A low load cart has a welded, flat frame. This part is one of its two long members. Positions are from the middle of its length.

- With a 6.35 mm closing plate on each end, the member is 1,010 mm long.
- Cross members 31.75 mm high meet its inner face at 0, ±170.4, ±325 and ±479.6 mm. Top and bottom must be flush with them.
- Threaded bosses, 19 mm across and 31.75 mm long, are welded in at ±170.4 and ±479.6 mm, 218 mm from the cart's centre line. The frame's outer face is 250 mm from that line.
- Two M4 screws enter the outer face at ±102 mm, 17.1 mm below the top.
- Worst bending is 239 N m at mid-length, from 300 kg standing there.
- Used indoors and wiped with a damp cloth.
- 100 are needed a year.

Bending and the welded joints decide this part. I use 304 rectangular tube, 50.8 x 31.75 mm with a 3.175 mm wall. It resists damp wiping without paint and welds to the other members. Its section modulus is about 4,560 mm³, so 239 N m gives 52 MPa.

The tube is sawn to 997.3 mm, which leaves room for the two closing plates. Four 19.05 mm holes pass through top and bottom, so each boss can be welded to both walls and carry its screws' pull into the whole section. They lie 6.6 mm inward of the tube's middle, where the bolts need them.

The two M4 holes are tapped in the outer wall only; 3.175 mm gives about four and a half threads, enough for light fittings. There is also a plain 5 mm hole at mid-length. All of it is sawing, drilling and tapping.

The part in OpenSCAD (millimetres):

```openscad
// Side tube, drawn along x about its own middle; the frame's outside is at -y and its top at +z.

$fn = 96;

DECK_L = 1010;
DECK_W = 500;
DECK_Z = 325;
DECK_T = 1.9;
TUBE_W = 50.8;
TUBE_H = 31.75;
TUBE_WALL = 3.175;
TUBE_R = 3.5;
FRAME_TOP = DECK_Z - DECK_T;
FRAME_MID = FRAME_TOP - TUBE_H / 2;
SIDE_Y = (DECK_W - TUBE_W) / 2;
END_X = (DECK_L - TUBE_W) / 2;
BOSS_HOLE = 19.05;
WHEEL_X = 325;
// a corner's bolts: either side of its wheel, and out from the centre line
BOLT_X = END_X - WHEEL_X;
BOLT_Y = 218;
CROSS_X = WHEEL_X - BOLT_X;
PLUG_T = 6.35;  // the plates that close the side tubes
SIDE_L = DECK_L - 2 * PLUG_T;
SPARE_D = 5;  // the empty hole at mid-length
HOOK_X = 102;
HOOK_Z = 306;
SIDES = [-1, 1];

module circles(d, points) {
    for (p = points)
        translate(p)
            circle(d = d);
}

module rounded_rectangle(w, h, r) {
    offset(r = r)
        square([w - 2 * r, h - 2 * r], center = true);
}

module tube_section(w, wall) {
    difference() {
        rounded_rectangle(w, TUBE_H, TUBE_R);
        rounded_rectangle(w - 2 * wall, TUBE_H - 2 * wall, TUBE_R - wall);
    }
}

SIDE_BOSSES = [for (i = SIDES, x = [CROSS_X, END_X]) [i * x, SIDE_Y - BOLT_Y]];
HOOK_HOLES = [for (i = SIDES) [i * HOOK_X, HOOK_Z - FRAME_MID]];

difference() {
    rotate([90, 0, 90])
        linear_extrude(height = SIDE_L, center = true)
            tube_section(TUBE_W, TUBE_WALL);

    linear_extrude(height = 2 * TUBE_H, center = true)
        circles(BOSS_HOLE, SIDE_BOSSES);

    // through the outside wall only
    rotate([90, 0, 0])
        linear_extrude(height = TUBE_W) {
            circles(4, HOOK_HOLES);  // M4
            circles(SPARE_D, [[0, 0]]);
        }
}
```
